- Outer shell of a servo motor: it holds the wound stator, sheds about 95 W into 40 °C air and joins the parts at both ends. Coolant mist outside.
- Datum: front face and shaft axis. The rear face is at 115 mm.
- Stator: steel stack, 80 mm diameter, 76 long, front face at 25 mm, put in from the rear. Its winding ends are 76 mm across. It must not slip at 10.5 N m with everything 60 K warmer than at assembly.
- Each end receives a spigot of 80.96 mm, 5 long, whose 1.5 mm O-ring lies on a 78.7 mm root.
- M4 screws enter both ends at (-23.8, 38.8) and its three quarter turns, 11 mm deep in front and 9.5 behind.
- M6 screws with 10 mm heads pass along the outside at (±35.4, ±35.4).
- Envelope 90 mm square; a plain strip 30 mm wide on the -x side for labels.
- 20,000 a year.

The section is the same from end to end, so I extrude it in 6063-T6, cut it to 115 mm, then bore and tap the ends. The profile is 86.4 mm across. Its corners are recessed to an 8 mm radius, which clears the M6 heads by 1.8 mm.

The extruded bore is 78.5 mm, so the winding ends pass. Boring to 79.9 mm from the rear leaves a 0.7 mm shoulder at 25 mm, where the stack stops.

The stack is shrunk in 0.1 mm tight. At 60 K warmer, aluminium gives up 11.5e-6 × 80 × 60 = 0.055 mm. The remaining 0.045 mm presses at about 3 MPa, which holds some 350 N m at a friction of 0.15.

The 81 mm end seats leave the O-rings a 1.15 mm gap. Cooling grooves stop on an 86 mm circle, so 2.5 mm of wall stays round those seats. There is no groove where the screws run, and only three on the label side.

The grooved outside is about 0.055 m². At 80 °C and some 10 W/m²K it sheds only 0.055 × 10 × 40 = 22 W into the air, so the housing misses the 95 W. The mounting must make up for it: full load needs a cool metal machine face that draws most of the other 73 W out through the front flange. On any other mount the load must come down.

The model, in build123d:

```python
"""Stator housing."""

from functools import cache
from math import radians, tan
from build123d import *

FRAME = 87
ARM = 57  # width between the corner recesses
RECESS_R = 8
CORNER_R = 0.8
PROUD = 0.3  # the parts at both ends stand this far over the extrusion
FLANGE_T = 10
HOUSING_L = 115
HOUSING_AT = FLANGE_T
GROOVES = [(-18, 4.4), (-11.8, 3.8), (11.8, 3.8), (18, 4.4), (24, 4.4)]  # place and width on each face
GROOVE_FLOOR_D, FIN_R = 86, 0.5
LABEL_LAND = 30  # plain width on the -x side, for labels
BODY_SCREW = (-23.8, 38.8)  # one of four, in a pinwheel
EXTRUDED_BORE, SEAT_D, SEAT_DEPTH = 78.5, 81, 5.5
PITCH = {2: 0.4, 2.5: 0.45, 3: 0.5, 4: 0.7, 5: 0.8, 6: 1, 12: 1}
TAP_DRILL = {2: 1.6, 2.5: 2.05, 3: 2.5, 4: 3.3, 5: 4.2, 6: 5, 12: 11}
MOUTH, DRILL_POINT = 0.4, 140
FRONT_THREAD, REAR_THREAD = 12.5, 11  # depths in the stator housing
STACK_AT = 35
STATOR_D = 80
SHRINK = 0.1


def pinwheel(x, y):
    return [(x, y), (-y, x), (-x, -y), (y, -x)]


def half_section(contour):
    with BuildSketch(Plane.XZ) as section:
        Polygon(*[(d / 2, z) for d, z, *_ in contour], align=None)
        for d, z, *radius in contour:
            if radius:
                fillet(section.vertices().sort_by_distance((d / 2, z, 0))[0], radius[0])
    return section.sketch


def inside_of(contour):
    """What the lathe takes out of a bore whose contour starts at its mouth."""
    beyond = contour[0][1] + (2 if contour[0][1] > contour[-1][1] else -2)
    return half_section([(contour[0][0], beyond), *contour, (0, contour[-1][1]), (0, beyond)])


def cross_outline(width, arm, recess_r, z=0):
    """A square with its four corners recessed for the mounting screws."""
    with BuildSketch(Plane.XY.offset(z)) as cross:
        Rectangle(width, arm)
        Rectangle(arm, width)
        fillet(cross.vertices().sort_by_distance((0, 0, 0))[:4], recess_r)
        fillet(cross.vertices().sort_by_distance((0, 0, 0))[-8:], CORNER_R)
    return cross.sketch


def seat(d, face, way, depth=SEAT_DEPTH):
    """A bored seat with a shallow lead-in for the O-ring; way is +1 if it runs to the rear."""
    return [(d + 0.7, face), (d, face + way * 0.8), (d, face + way * depth)]


def drill_depth(size, thread_depth):
    return thread_depth + 1.6 * PITCH[size]


def point_length(d):
    return d / 2 / tan(radians(DRILL_POINT / 2))


@cache
def tapped_hole(size, depth, mouth=MOUTH):
    """A blind thread that runs down from the origin, with its countersink and drill point."""
    core, floor = TAP_DRILL[size], drill_depth(size, depth)
    with BuildPart() as hole:
        revolve(half_section([(0, 0), (size + mouth, 0), (size, -mouth / 2), (size, -depth), (core, -depth),
                              (core, -floor), (0, -floor - point_length(core))]))
    return hole.part


BODY_SCREWS = pinwheel(*BODY_SCREW)
EXTRUDED = FRAME - 2 * PROUD
STATOR_SEAT_D = STATOR_D - SHRINK
HOUSING_FRONT_SEAT = [*seat(SEAT_D, 0, 1), (EXTRUDED_BORE, SEAT_DEPTH)]
HOUSING_REAR_SEAT = [*seat(SEAT_D, HOUSING_L, -1), (STATOR_SEAT_D, HOUSING_L - SEAT_DEPTH - 1.5),
                     (STATOR_SEAT_D, STACK_AT - HOUSING_AT), (EXTRUDED_BORE, STACK_AT - HOUSING_AT)]


@cache
def housing_profile():
    """The extruded section: cooling grooves down to an even wall round the bore."""
    with BuildSketch() as grooves:
        for side in range(4):
            for place, width in GROOVES:
                if side != 1 or abs(place) > LABEL_LAND / 2:
                    with Locations(Rot(0, 0, 90 * side) * Pos(place, EXTRUDED / 2)):
                        Rectangle(width, ARM / 2 - RECESS_R)
        Circle(GROOVE_FLOOR_D / 2, mode=Mode.SUBTRACT)
    with BuildSketch() as profile:
        add(cross_outline(EXTRUDED, ARM - 2 * PROUD, RECESS_R))
        add(grooves.sketch, mode=Mode.SUBTRACT)
        fillet(profile.vertices(Select.LAST), FIN_R)
        Circle(EXTRUDED_BORE / 2, mode=Mode.SUBTRACT)
    return profile.sketch


with BuildPart() as housing:
    extrude(housing_profile(), amount=HOUSING_L)
    revolve(inside_of(HOUSING_FRONT_SEAT), mode=Mode.SUBTRACT)
    revolve(inside_of(HOUSING_REAR_SEAT), mode=Mode.SUBTRACT)
    with Locations(*[Pos(x, y) * Rot(180, 0, 0) for x, y in BODY_SCREWS]):
        add(tapped_hole(4, FRONT_THREAD), mode=Mode.SUBTRACT)
    with Locations(*[(x, y, HOUSING_L) for x, y in BODY_SCREWS]):
        add(tapped_hole(4, REAR_THREAD), mode=Mode.SUBTRACT)

result = housing.part
```
